A small robot car can rear up and run on a ball at its tail. This post holds the ball above the car's circuit board. Datum: the ball's centre.

- Ball: acetal, 11 mm. It rolls any way and stands out to the rear.
- The board's top is 27 below; its rear edge is 0.1 ahead.
- Two 3.2 holes in the board, 11.2 either side and 4.1 ahead, take M3 × 8 screws from below with nuts 2.4 high. The board is 1.6 thick.
- An ABS ring closes the ball in from behind, for good. It has a spigot of 13.1 diameter, 0.9 long, and a flange of 15.5 that seats 1.9 behind the centre. On the spigot's end stands a ridge 0.5 wide and 0.4 high, on a circle of 12.05 diameter, which melts when the ring is welded.
- A cell pack stands 6.4 ahead, from 12.1 below the centre upward.
- Landing puts 20 N forward on the ball.

Volume is 3,000 a year.

The ring is ABS and is joined for good, so the post is moulded in ABS too and the two can be welded ultrasonically.

The ball lies in a spherical seat with 0.15 of play. The seat narrows to 8.4 at the front, so it takes the landing force directly. At the rear, a recess of 13.2 diameter and 1 depth receives the ring's spigot.

The leg widens from 11 at the ball to 15 at the foot, as the bending grows. It is 6.2 deep and cored from the front to 1.5 walls, so it cools evenly. At the foot, 20 N × 24 = 480 N mm gives about 17 MPa.

The foot is 3 thick and 29.2 wide. Its toe reaches 3.2 ahead of the screws, so a landing pulls each with 84 N. With board and nut the stack is 7.0, which an 8 mm screw passes.

The model, in CadQuery:

```python
"""Tail post. The ball's centre is the origin; z points to the rear, y down to the board.

DECK, TAIL_BALL_AT, TAIL_FRONT, TAIL_TOE, TAIL_SCREW_Y and BOARD_TAIL are places in the car:
heights from the ground, lengths to the rear from the wheels' axle.
"""

import cadquery as cq
from math import cos, radians, sin, tan

M3_HOLE = 3.2
DRAFT, ROOT_R = 1, 0.4           # of the mouldings
DECK = 20.5                     # top of the carrier board
BALL_D = 11
TAIL_BALL_AT, TAIL_FRONT, TAIL_DEPTH = (22.6, 47.5), 18.3, 6.2
CUP_D = 15.5
CUP_SPIGOT_D = 13.2
CUP_SPIGOT_L = 1
BALL_PLAY = 0.15
TAIL_FOOT_HALF, TAIL_LEG_HALF, TAIL_WALL, TAIL_SCREW_X = 14.6, (7.5, 5.5), 1.5, 11.2
TAIL_FOOT_T = 3                 # bears a knock of 20 N on the ball
TAIL_TOE, TAIL_SCREW_Y = 15.3, 18.5
BOARD_TAIL = 22.5


def both(x, y):
    return [(x, y), (-x, y)]


def toward(point, length, angle):
    return point[0] + length * cos(radians(angle)), point[1] + length * sin(radians(angle))


def symmetric(half):
    return half + [(-x, y) for x, y in reversed(half)]


TAIL_FACE = TAIL_FRONT - TAIL_BALL_AT[0]
TAIL_RIM = TAIL_FACE + TAIL_DEPTH
TAIL_SOLE = TAIL_BALL_AT[1] - DECK
FOOT_TOE, FOOT_HEEL = TAIL_TOE - TAIL_BALL_AT[0], BOARD_TAIL - TAIL_BALL_AT[0]


def tail_pocket():
    """The leg is cored from the front."""
    wide, narrow = TAIL_LEG_HALF
    corners = symmetric([(narrow - TAIL_WALL, 0), (wide - 0.1 - TAIL_WALL, TAIL_SOLE - TAIL_FOOT_T - 0.1)])
    outline = (
        cq.Sketch()
        .polygon(corners + corners[:1])
        .circle(CUP_D / 2 - 0.3, mode="s")
        .vertices()
        .fillet(0.8)
    )
    return (
        cq.Workplane("XY", origin=(0, 0, TAIL_FACE))
        .placeSketch(outline)
        .extrude(TAIL_DEPTH - TAIL_WALL, taper=DRAFT)
        .faces(">Z")
        .edges()
        .fillet(ROOT_R)
    )


foot, seat, pocket = TAIL_SOLE - TAIL_FOOT_T, BALL_D / 2 + BALL_PLAY, tail_pocket()
wide, narrow = TAIL_LEG_HALF
post = (
    cq.Workplane("XY", origin=(0, 0, TAIL_FACE))
    .polyline(symmetric([(narrow, 0), (wide, foot + 0.5)]))
    .close()
    .extrude(TAIL_DEPTH, taper=DRAFT)
)
cup = cq.Solid.makeCone(
    CUP_D / 2 + TAIL_DEPTH * tan(radians(DRAFT)), CUP_D / 2, TAIL_DEPTH, pnt=cq.Vector(0, 0, TAIL_FACE)
)
post = post.union(cq.Workplane(obj=cup))

# the foot; its heel is cut back to the board's edge
post = post.union(
    cq.Workplane("YZ")
    .polyline([(foot, FOOT_TOE), (TAIL_SOLE, FOOT_TOE), (TAIL_SOLE, FOOT_HEEL), (foot + 0.8, TAIL_RIM), (foot, TAIL_RIM)])
    .close()
    .extrude(TAIL_FOOT_HALF, both=True)
)

roots = both(wide, foot) + both(narrow + 0.4, CUP_D / 3)
post = post.newObject(
    [post.edges(cq.selectors.NearestToPointSelector((*p, TAIL_FACE + TAIL_DEPTH / 2))).val() for p in roots]
).fillet(ROOT_R)
post = post.cut(pocket)

# the ball's seat and the ring's recess
lip, top = toward((0, 0), seat, -42), toward((0, 0), seat, -2)
post = post.cut(
    cq.Workplane("XZ")
    .polyline([top, (seat + 0.04, TAIL_RIM - CUP_SPIGOT_L), (CUP_SPIGOT_D / 2, TAIL_RIM - CUP_SPIGOT_L),
               (CUP_SPIGOT_D / 2, TAIL_RIM), (0, TAIL_RIM), (0, TAIL_FACE), (lip[0], TAIL_FACE), lip])
    .threePointArc(toward((0, 0), seat, -20), top)
    .close()
    .revolve(360, (0, 0), (0, 1))
)

post = post.cut(
    cq.Workplane("XZ", origin=(0, TAIL_SOLE, 0))
    .pushPoints(both(TAIL_SCREW_X, TAIL_SCREW_Y - TAIL_BALL_AT[0]))
    .circle(M3_HOLE / 2)
    .extrude(TAIL_FOOT_T)
)

result = post
```
